Inside a robot's sealed end housing, the controller board sits in front of a greased drive chain. This part carries the board and shields it. Datum: the board's centre, and the plane where four posts end.

- Posts: M4 threads at (±84, ±40).
- Chain: its links pass 12 mm behind the datum plane.
- Board: 200 x 130 x 1.6, with its back 10 mm in front of the plane. Seven 3.2 mm holes: (-95, ±60), (-25, ±60), (95, ±60) and (51.5, 60).
- Cables plug in along both 200 mm edges, which must stay open.
- The board has soldered pins on its back.
- The robot shakes as it runs over gaps between modules.
- 500 a year.

A shield behind the whole board and a mount for it can be one sheet. It is 1.5 mm 5052, laser-cut to 138 mm wide and bent to a shallow channel 220 long, so it covers the board by 4 mm along its plug edges.

Only the two short ends are turned up, 16 mm high. They stiffen the sheet across its width and stand 4 mm above the board's face as a guard. The long edges stay flat for the plugs.

Seven 4.2 mm holes take press-in M3 standoffs, flush at the back, so nothing points at the chain. They leave 8.5 mm between sheet and board for the soldered pins. Four 4.5 mm holes fit the posts. The tray can be screwed down first, and the board then added from the front. It is anodised.

The model, in FreeCAD:

```python
"""Board tray."""

import FreeCAD as App
import Part
from FreeCAD import Vector

BEND = 1.5  # inner radius of a bend, in thicknesses
BOARD_HOLES = [(x, y) for x in (-95, -25, 95) for y in (-60, 60)] + [(51.5, 60)]
TRAY_T, TRAY_L, TRAY_W, TRAY_FLANGE, TRAY_CLINCH = 1.5, 220, 138, 16, 4.2
TRAY_POSTS = [(x, y) for x in (-84, 84) for y in (-40, 40)]


def rounded_block(length, width, height, z, radius):
    """A block centred on the Z axis, standing on z, its two bottom edges along Y rounded."""
    block = Part.makeBox(length, width, height, Vector(-length / 2, -width / 2, z))
    edges = [e for e in block.Edges
             if abs(e.CenterOfMass.z - z) < 1e-6 and abs(e.CenterOfMass.y) < 1e-6]
    return block.makeFillet(radius, edges)


outside = rounded_block(TRAY_L, TRAY_W, TRAY_FLANGE, 0, (BEND + 1) * TRAY_T)
inside = rounded_block(TRAY_L - 2 * TRAY_T, TRAY_W + 2, TRAY_FLANGE, TRAY_T, BEND * TRAY_T)
tray = outside.cut(inside)

holes = [Part.makeCylinder(2.25, TRAY_T + 2, Vector(x, y, -1)) for x, y in TRAY_POSTS]
holes += [Part.makeCylinder(TRAY_CLINCH / 2, TRAY_T + 2, Vector(x, y, -1))
          for x, y in BOARD_HOLES]  # for the clinch standoffs
tray = tray.cut(Part.makeCompound(holes))

result = tray.removeSplitter()
Part.show(result)
```
